Before coating, a 3 kV glow bar cleans the chamber of a vacuum coater, and this earthed part, 230 mm above the baseplate, keeps the bar's electrons off the silicon wafers overhead. From the baseplate's axis the bar is an arc of 165 mm radius, 20 mm wide, running 42° to each side of its stem with its top 206 mm up; an earthed 12 mm pillar stands 200 mm out and 15° to one side of the stem, with a 22 mm set collar to hold the part. Metal vapour rises from a boat on the axis, 88 mm up, to wafers that reach 166 mm out at 412 mm, and on the bar's side the jar comes down with 229 mm of free radius; we build 30 machines a year.

The shield follows the bar: an arc of the same 165 mm radius and 42° to each side, but 60 mm wide. It therefore overhangs the bar's arc by 20 mm along both edges and round both ends, and 24 mm of height separates the two.

It must not shade the wafers. At the shield's height the vapour bound for their outer rim is 166 × (232.5 − 88)/(412 − 88) = 74 mm from the axis, and the shield's inner edge lies at 135 mm.

A round lug of 36 mm with a 12.2 mm hole slides over the pillar, which carries and earths the shield. It leaves 7 mm round the 22 mm collar for a weld, and reaches 218 mm out, 11 mm inside the jar's limit. Radii of 20 mm blend it into the arc.

The part is laser-cut from 2.5 mm 304L and left bare, as paint would insulate it and give off gas.

The part in CadQuery (millimetres):

```python
"""Glow shield. Earthed by its work pillar; keeps the electrons of the glow bar off the substrates.
The origin is on the baseplate's axis, at the shield's underside, 230 above the baseplate; x points to the bar's stem."""

import math
import cadquery as cq

GLOW_POST = 225
GLOW_R = 165
GLOW_ARC = 42
SHIELD_W = 60
SHIELD_T = 2.5
WORK_R = 200
WORK_POSTS = (90, 210, 330)
WORK_PILLAR = 12


def polar(r, angle, z=0):
    return cq.Vector(r * math.cos(math.radians(angle)), r * math.sin(math.radians(angle)), z)


pillar = polar(WORK_R, WORK_POSTS[1] - GLOW_POST)
inner = GLOW_R - SHIELD_W / 2
outer = GLOW_R + SHIELD_W / 2
start = polar(outer, -GLOW_ARC)

shield = (
    cq.Workplane("XY")
    .moveTo(start.x, start.y)
    .threePointArc(polar(outer, 0), polar(outer, GLOW_ARC))
    .threePointArc(
        polar(GLOW_R, GLOW_ARC) + polar(SHIELD_W / 2, GLOW_ARC + 90),
        polar(inner, GLOW_ARC),
    )
    .threePointArc(polar(inner, 0), polar(inner, -GLOW_ARC))
    .threePointArc(
        polar(GLOW_R, -GLOW_ARC) + polar(SHIELD_W / 2, -GLOW_ARC - 90),
        start,
    )
    .close()
    .extrude(SHIELD_T)
)

# The boss around the pillar, blended into the outer edge of the shield
at_pillar = cq.Plane(origin=pillar, xDir=pillar * -1, normal=(0, 0, 1))
boss = cq.Workplane(at_pillar).circle(18).extrude(SHIELD_T)
shield = (
    shield.union(boss)
    .edges("|Z")
    .filter(lambda e: (e.Center() - pillar).Length < 19)
    .fillet(20)
)

hole = cq.Workplane(at_pillar).circle((WORK_PILLAR + 0.2) / 2).extrude(SHIELD_T)
result = shield.cut(hole)
```
